- Connects a coil's line lead to the lower end of a high-voltage bushing stem, inside a transformer.
- The stem is M12 brass. The part is clamped between two brass washers, 24 in outside diameter, by nuts.
- The lead is a single copper wire of 6 mm² in a paper cover 6.8 thick overall. It is joined 30 from the stem's axis, clear of the nuts, and can be heated there.
- Current 14.4 A continuously, 320 A for a second in a fault.
- It works at 5.8 kV to earth and sees 75 kV impulses, in clean oil at up to about 100 °C. Sharp points are unwelcome.
- 3,000 a year.

A flat copper tag is enough: an eye for the stem and a tail for the wire. The eye is 24 across, the same as the washers, so they clamp its full face, and its 13 hole passes over the M12 thread. The tail is 10 wide and ends 30 from the axis, which leaves 18 mm outside the washers to braze the wire on.

In 1.5 mm sheet the tail has 15 mm², two and a half times the wire's section, and carries under 1 A/mm². So the tag is never the hot spot.

The tail's corners have a 3 mm radius. After laser cutting the tag is tumbled, which rounds the live edges that would concentrate the field in an impulse. Tin keeps the clamped faces from tarnishing.

The model, in FreeCAD:

```python
"""Lead tag. Its eye is clamped on the HV stem; the line lead is brazed to its tail, which points to -x."""

import math

import FreeCAD as App
import Part
from FreeCAD import Vector

CLEAR = {4: 4.5, 5: 5.5, 6: 6.6, 8: 9, 10: 11, 12: 13, 16: 17.5, 20: 21}
CORNER_R = 3
HV_STEM_D = 12
TAG_D = 24
TAG_L = 30
TAG_W = 10
TAG_T = 1.5

# The tail's sides meet the round eye at x = -neck_x
neck_x = math.sqrt((TAG_D / 2) ** 2 - (TAG_W / 2) ** 2)
neck_low = Vector(-neck_x, -TAG_W / 2, 0)
neck_high = Vector(-neck_x, TAG_W / 2, 0)

eye = Part.Arc(neck_low, Vector(TAG_D / 2, 0, 0), neck_high).toShape()
tail = Part.makePolygon([
    neck_high,
    Vector(-TAG_L, TAG_W / 2, 0),
    Vector(-TAG_L, -TAG_W / 2, 0),
    neck_low,
])
flat = Part.Face(Part.Wire([eye] + tail.Edges))
tag = flat.extrude(Vector(0, 0, TAG_T))

# Upright edges: the two tail corners and the two necks
corners = [e for e in tag.Edges if abs(e.CenterOfMass.z - TAG_T / 2) < 1e-6]
tag = tag.makeFillet(CORNER_R, corners)

tag = tag.cut(Part.makeCylinder(CLEAR[HV_STEM_D] / 2, TAG_T + 2, Vector(0, 0, -1)))

result = tag
Part.show(result)
```
